A cleaning robot's cover is held at its front corner by a bracket. This piece carries that bracket on the side plate, and in one of the two housings it also holds up the floor's corner. Heights count from the floor's top face, x from the side plate inward, y from the line of the screws.

The side plate has two countersunk 4.5 mm holes at 17 and 27 mm height; M4 screws reach 11 mm in. The bracket's ear rests at 42 mm, with M4 screws at x = 9 and 21 mm that go 6 mm down. The floor's M4 screw comes up at x = 9 mm, 7 mm deep.

A bracket wall stands 9 mm to one side. Bristles sweep 9 mm to the other, from x = 24 mm inward. No second plate is near.

Wind can lift the bracket with 45 N. 400 a year.

Only one plate is in reach, so the block stands out from it like a short bracket. I saw it from 6061 flat bar, 12 mm thick. That leaves 3 mm to the bristles and to the wall, with 4 mm of metal beside each M4 thread.

It is 42 mm high to bring the ear to its level, and 28 mm long, which leaves 7 mm beyond the farther ear screw.

Lift of 45 N acts about 15 mm from the plate: 0.7 N m. It tips the block about its upper edge. The lower of the two side screws sits 25 mm beneath that edge, so it feels some 27 N.

The threads come from three sides and must not meet. Those for the plate are 12 mm deep, the ear's 8 mm and the floor's 10 mm; at least 3 mm of metal stays between them. The floor's thread is cut in every block, so one piece serves both housings. It is tumbled and anodised.

CAD program (CadQuery, mm):

```python
"""Foot block. Carries the front cover bracket; its +X end lies on the side plate.

The origin is the middle of its underside, 14 mm from the plate, and X runs toward the plate.
The positions below count from the robot's middle, and from the glass, 13 mm under the floor's top face.
"""

import math
import cadquery as cq

BASE_TOP = 13
PLATE_T, INNER_X, OUTER_X = 5, 244, 279
GAP_X = INNER_X + PLATE_T
GAP = OUTER_X - GAP_X
CLAMP_THREAD = 12
BLOCK_THREAD = 10
EAR_SCREW_X = (258, 270)
EAR_Z = 55
EAR_THREAD = 8
FOOT_BLOCK = (GAP - 2, 12, EAR_Z - BASE_TOP)
FOOT_SCREW_Z = (30, 40)
FOOT_BASE_X = 270
FOOT_X = OUTER_X - FOOT_BLOCK[0] / 2
PITCH = {3: 0.5, 4: 0.7, 5: 0.8, 6: 1, 8: 1, 12: 1.5, 16: 1.5}


def blind(d, depth):
    """A tapped or plain blind hole from z = 0 downward, ending in its drill's point."""
    r = (d - PITCH.get(d, 0)) / 2
    full = depth + 2 * PITCH.get(d, 0)
    tip = full + r * math.tan(math.radians(20))
    return (
        cq.Workplane("XZ")
        .polyline([(0, 0), (d / 2, 0), (d / 2, -depth), (r, -depth), (r, -full), (0, -tip)])
        .close()
        .revolve(360, (0, 0, 0), (0, 1, 0))
        .val()
    )


plate_holes = (
    cq.Workplane("YZ", origin=(FOOT_BLOCK[0] / 2, 0, 0))
    .pushPoints([(0, z - BASE_TOP) for z in FOOT_SCREW_Z])
    .eachpoint(lambda loc: blind(4, CLAMP_THREAD).moved(loc), True)
)
ear_holes = (
    cq.Workplane("XY", origin=(0, 0, FOOT_BLOCK[2]))
    .pushPoints([(x - FOOT_X, 0) for x in EAR_SCREW_X])
    .eachpoint(lambda loc: blind(4, EAR_THREAD).moved(loc), True)
)
base_hole = (
    cq.Workplane(cq.Plane((0, 0, 0), (1, 0, 0), (0, 0, -1)))
    .pushPoints([(FOOT_BASE_X - FOOT_X, 0)])
    .eachpoint(lambda loc: blind(4, BLOCK_THREAD).moved(loc), True)
)

result = (
    cq.Workplane("XY")
    .box(*FOOT_BLOCK, centered=(True, True, False))
    .cut(plate_holes)
    .cut(ear_holes)
    .cut(base_hole)
)
```
